Two halves of a formed ABS cover, 3 mm thick, meet at a seam with a 3 mm gap. Something behind the seam must hold them in line at three places on each robot; 450 a year.

Seen in section, the skin falls away from the seam by 1.4 degrees on one side and 2.8 on the other. Each half has a 5.5 mm hole 14 mm from the seam's middle, for an M5 button screw 8 mm long put in from outside. The cover is taken off for service, and nobody can hold a nut behind it. The hall is dusty. Loads are small: the halves' own spring, and a knock now and then.

Nobody can reach behind the cover, so the strap itself has to be the nut. It is 304, 56 x 22 mm and 5 mm thick, laser-cut and tapped M5 at 14 mm either side of the seam. An 8 mm screw passes 3 mm of ABS and fills the 5 mm of thread, about six turns. That is enough for a cover, and stainless threads will not rust fast between services.

The skin bends by 4.2 degrees at the seam. A flat strap would touch only at its ends and leave about 1 mm behind the seam, and the screws would draw the halves inward. So the strap is folded by the same 4.2 degrees, and each thread stands square to its own half.

It reaches 28 mm to each side, which puts the screws midway along each leg.

The model, in CadQuery:

```python
"""Seam strap. Lies behind both halves, and is folded a little to their draft."""

import math
import cadquery as cq

SHROUD_WALL = 3
SHROUD_MID = 32
SEAM_X = -55
BAND_HALF = 272
BAND_DRAFT = 9
STRAP, STRAP_PITCH = (56, 22, 5), 28  # behind the seam


def polar(r, angle):
    return cq.Vector(r * math.cos(math.radians(angle)), r * math.sin(math.radians(angle)))


SIDES = (-1, 1)


def tapped(d, depth):
    """A thread at its major diameter, as a tool going down from the origin."""
    return cq.Workplane("XY").circle(d / 2).extrude(-depth)


def band_slope(side):
    """How steeply the band falls from the seam, which is the draft of that half."""
    return math.degrees(math.atan2(BAND_DRAFT, BAND_HALF + side * (SHROUD_MID - SEAM_X)))


def beside_seam(tool, side):
    """On the outer skin at the strap's screw, in the seam's plane."""
    return tool.translate((side * STRAP_PITCH / 2, 0, 0)).rotate((0, 0, 0), (0, 1, 0), side * band_slope(side))


length, width, t = STRAP
ends = [[polar(s * length / 2, -s * band_slope(s)) + polar(depth, -90 - s * band_slope(s)) for s in SIDES] for depth in (SHROUD_WALL, SHROUD_WALL + t)]
corners = [
    (ends[0][1].x, ends[0][1].y),
    (0, -SHROUD_WALL),
    (ends[0][0].x, ends[0][0].y),
    (ends[1][0].x, ends[1][0].y),
    (0, -SHROUD_WALL - t),
    (ends[1][1].x, ends[1][1].y),
]
profile = (
    cq.Sketch()
    .polygon(corners + corners[:1])
    .vertices(cq.selectors.NearestToPointSelector((0, -SHROUD_WALL, 0)))
    .fillet(2 * t)
    .reset()
    .vertices(cq.selectors.NearestToPointSelector((0, -SHROUD_WALL - t, 0)))
    .fillet(t)
    .reset()
)
strap = cq.Workplane("XZ").workplane(offset=-width / 2).placeSketch(profile).extrude(width)
for s in SIDES:
    strap = strap.cut(beside_seam(tapped(5, 4 * t), s))

result = strap
```
